A petrol engine and a generator stand one behind the other on a mower's deck, joined by a belt that runs beneath them; this piece carries both above the deck and keeps grass off the belt. From the crankshaft's axis, the engine has four M10 threads on a 254 mm circle at 45 degrees, in a base 220 mm square. The generator's axis lies 247 mm behind, with four M8 bolts on a 120 mm square, and must slide 20 mm forward and 25 mm back. Its pulley is 78 mm across. Below the mounting face the engine's pulley reaches 44 mm down, and must clear the deck. Engine and generator weigh 33 and 6 kg, and the deck tilts to 40 degrees. Quantity: 300 a year.

Both machines need one flat face so that their pulleys stay in line. I bend it from a single 4 mm S235 blank: a hat, with two more flaps turned down to close the ends. A welded box would do the same with more work and would warp under the engine's seat.

The height of 55 mm leaves 11 mm under the engine pulley. The hat is 270 mm wide, and its feet carry six 9 mm holes 157 mm from the middle, outside the engine's base, where a spanner reaches them. The end flaps stop 2 mm above the deck, so that only the feet bear. To keep clear of the bends, each flap ends 8 mm short of the side walls' inner faces and stands 8 mm beyond their ends. Left bare, the four corners would have upright slots 11 mm wide that let grass in to the belt. So I close each with a strip of cellular rubber, 20 mm square and 53 mm long, glued inside against wall and flap after coating. It laps each of them by 12 mm, and the deck squeezes it by 2 mm.

For the generator there are four slots with 45 mm of travel, offset to give 20 mm forward and 25 back. An 84 mm wide opening with the same travel lets its pulley pass. The engine gets four 11 mm holes and an 80 mm opening round its shaft. The part is powder coated and bolts on, so the power unit can be built on a bench.

CAD program (CadQuery, mm):

```python
"""Pedestal. Carries engine and generator, and shuts in the belt"""

import cadquery as cq

SIDES = (-1, 1)
HEAVY = 4
CLEAR = {4: 4.5, 6: 6.6, 8: 9, 10: 11, 12: 13}  # holes for screws
PEDESTAL_H, PEDESTAL_W, PEDESTAL_FOOT, PEDESTAL_YS = 55, 270, 36, (-350, 140)
PEDESTAL_BOLTS = [(s * (PEDESTAL_W / 2 + 22), y) for s in SIDES for y in (-310, -100, 115)]
ENGINE_PCD = 254
BELT_CENTRES = 247
GENERATOR_BOLT = 60
BELT_FITTING, BELT_TAKE_UP = 20, 25  # the generator's travel toward the engine, and away from it


def folded(points, t):
    """The section of bent sheet: one face runs through the points, and the metal lies to their left."""
    line = [cq.Vector(*p) for p in points]
    left = [cq.Vector(a.y - b.y, b.x - a.x, 0).normalized() for a, b in zip(line, line[1:])]
    other = [p + (m + n) * (t / (1 + m.dot(n))) for p, m, n in zip(line, left[:1] + left, left + left[-1:])]
    sketch = cq.Sketch().polygon([p.toTuple() for p in line + other[::-1] + line[:1]])
    for p, q, m, n in zip(line[1:], other[1:], left, left[1:]):
        outer, inner = (p, q) if m.cross(n).z > 0 else (q, p)
        for corner, radius in ((outer, 2 * t), (inner, t)):
            nearest = cq.selectors.NearestToPointSelector(corner.toTuple())
            sketch = sketch.reset().vertices(nearest).fillet(radius)
    return sketch.reset()


half, foot, (rear, front) = PEDESTAL_W / 2, PEDESTAL_W / 2 + PEDESTAL_FOOT, PEDESTAL_YS
sole, hem = HEAVY - PEDESTAL_H, 2 - PEDESTAL_H

channel = (
    cq.Workplane("XZ", origin=(0, rear, 0))
    .placeSketch(folded([(foot, sole), (half, sole), (half, 0), (-half, 0), (-half, sole), (-foot, sole)], HEAVY))
    .extrude(rear - front)
)
ends = (
    cq.Workplane("YZ")
    .placeSketch(folded([(front + 12, hem), (front + 12, 0), (rear - 12, 0), (rear - 12, hem)], HEAVY))
    .extrude(half - 3 * HEAVY, both=True)  # a strip of cellular rubber, glued in after coating, shuts each corner
)

travel = BELT_FITTING + BELT_TAKE_UP
pedestal = (
    channel.union(ends)
    .copyWorkplane(cq.Workplane("XY"))
    .circle(40)
    .cutBlind(-HEAVY)
    .polarArray(ENGINE_PCD / 2, 45, 360, 4)
    .circle(CLEAR[10] / 2)
    .cutBlind(-HEAVY)
    .pushPoints(PEDESTAL_BOLTS)
    .circle(CLEAR[8] / 2)
    .cutThruAll()
    .center(0, -BELT_CENTRES + (BELT_FITTING - BELT_TAKE_UP) / 2)  # the generator slides back to tighten the belt
    .slot2D(travel + 84, 84, 90)
    .cutBlind(-HEAVY)
    .rarray(2 * GENERATOR_BOLT, 2 * GENERATOR_BOLT, 2, 2)
    .slot2D(travel + CLEAR[8], CLEAR[8], 90)
    .cutBlind(-HEAVY)
)

result = pedestal
```
